- Steers a sliding sample tray in from the left (-x) and stops it with the sample at the coil centre.
- Datum: the point under that centre.
- It lies on a platform that spans x = -96 to 72 and y = ±39.
- The tray is 46 wide. Its nose has 3 mm chamfers and must stop at x = 66.
- The tray's edges are 2.7 thick and run under strips cemented on top of this part.
- M3 screws go down through those strips, this part and the platform at (±34.3, ±34.3).
- Posts of 6 mm stand at (-75.5, ±26.5) and (75.5, ±26.5).
- Sideways load on the tray: 2 N.
- Ten a year. Sheet parts vary by ±0.15 in thickness.

The guide's thickness sets the tray's vertical play, so it is 3 mm acrylic sheet: 0.3 mm over the tray's edges, and still 0.15 when the sheet is thin. Laser cutting gives the whole outline in one go.

It has the platform's outline and the same four screw holes, so one set of screws clamps both. The slot is 46.6 wide, 0.3 mm a side. At the mouth it flares by 3 mm a side over 6 mm, so the tray finds its way in by hand. It ends at x = 66, and the 6 mm of plate beyond is the stop.

The two left posts stand beside the slot. A cross slot 7 mm wide clears them and leaves 9 mm of each side bar. The right posts miss the end by 0.5 mm.

CAD program (CadQuery, mm):

```python
"""Tray guide. It lies on the platform, here called the bridge. Its slot is flared at the mouth, and its end stops the tray."""

from math import cos, radians, sin
import cadquery as cq

SHEET = 3
PLAY = 0.3                      # between the tray and the slot, on each side
SCREW_HOLE = 3.4
INNER_PINS, INNER_PIN_R = 8, 48.5
INNER_KEEPER_R, INNER_TIE = 64, (75.5, 26.5)
TANK = (60, 40, 13)
BRIDGE_LEFT, BRIDGE_RIGHT, BRIDGE_W, PLATFORM_R, HEAD_HOLE_D = -96, 72, 78, 2, 7
RISER_NOSE = 66
LEAD_IN = 3
FENCE_WALL = 3
RISER_HALF = TANK[1] / 2 + FENCE_WALL


def circle_of(radius, count):
    return [polar(radius, k * 360 / count) for k in range(count)]


def polar(radius, angle):
    return (radius * cos(radians(angle)), radius * sin(radians(angle)))


INNER_PIN_PLACES = circle_of(INNER_PIN_R, INNER_PINS) + [(INNER_KEEPER_R, 0), (-INNER_KEEPER_R, 0)]
BRIDGE_PINS = INNER_PIN_PLACES[1:INNER_PINS:2]


def bridge_blank():
    return (
        cq.Workplane("XY")
        .moveTo((BRIDGE_LEFT + BRIDGE_RIGHT) / 2, 0)
        .rect(BRIDGE_RIGHT - BRIDGE_LEFT, BRIDGE_W)
        .extrude(SHEET)
        .edges("|Z")
        .fillet(PLATFORM_R)
        .faces(">Z")
        .workplane(origin=(0, 0, SHEET))
        .pushPoints(BRIDGE_PINS)
        .hole(SCREW_HOLE)
    )


side = RISER_HALF + PLAY
tray_slot = (
    cq.Workplane("XY")
    .polyline([(BRIDGE_LEFT, -side - LEAD_IN), (BRIDGE_LEFT + 2 * LEAD_IN, -side), (RISER_NOSE, -side),
               (RISER_NOSE, side), (BRIDGE_LEFT + 2 * LEAD_IN, side), (BRIDGE_LEFT, side + LEAD_IN)])
    .close()
    .extrude(SHEET)
)
tie_slot = (
    cq.Workplane("XY")
    .pushPoints([(-INNER_TIE[0], 0)])
    .slot2D(2 * INNER_TIE[1] + HEAD_HOLE_D, HEAD_HOLE_D, 90)
    .extrude(SHEET)
)
guide = bridge_blank().cut(tray_slot).cut(tie_slot)

result = guide
```
